Four of these join the hanger of a vacuum loader to the outer sides of its two 80 mm box beams, beside the upright bolts, and each should be able to hold 1.6 kN, a quarter of the hanging load, if those bolts work loose. The hanger's base plate is 10 mm thick, lies on the beams and ends flush with their outer faces. Taking the plate's top as datum, two M8 bolts cross the beam 33 mm lower and 76 mm apart; the loader works indoors, and 480 pieces are needed a year.

A flat tab is enough here, because the load runs down in its own plane. It is laser cut from 6 mm S235, 100 x 45 mm, and welded against the base plate's edge with its top flush, so 35 mm hangs beside the beam.

The two 9 mm holes leave 7.5 mm of metal below them. For a bolt to tear out it must shear two strips at each hole, 4 x 7.5 x 6 = 180 mm² in all, so 1.6 kN makes 9 MPa. At the ends 7.5 mm remains beside each hole as well.

Nothing needs bending or machining, and the 3 mm corner radii hold paint better than sharp corners.

The model, in FreeCAD:

```python
"""Hanger cleat. y points up and counts from the lips of the vacuum cups; the base plate's top is at y = 305."""

import FreeCAD as App
import Part
from FreeCAD import Vector

CLEAR = {3: 3.4, 4: 4.5, 5: 5.5, 6: 6.6, 8: 9, 10: 11, 12: 13.5}
BOTH = (-1, 1)
BEAM = 80
BEAM_Z = 215
BEAM_TOP = BEAM_Z + BEAM
HANGER_BASE_T = 10
HANGER_FOOT = BEAM_TOP + HANGER_BASE_T
CLEAT_BOLT = 38
CLEAT = (100, 45)
CLEAT_T = 6
CLEAT_BOLT_Z = 272

piece = Part.makeBox(CLEAT[0], CLEAT[1], CLEAT_T, Vector(-CLEAT[0] / 2, HANGER_FOOT - CLEAT[1], 0))
corners = [e for e in piece.Edges if e.BoundBox.ZLength > CLEAT_T / 2]
piece = piece.makeFillet(3, corners)

holes = [
    Part.makeCylinder(CLEAR[8] / 2, CLEAT_T + 2, Vector(i * CLEAT_BOLT, CLEAT_BOLT_Z, -1))
    for i in BOTH
]
piece = piece.cut(holes)

result = piece
Part.show(result)
```
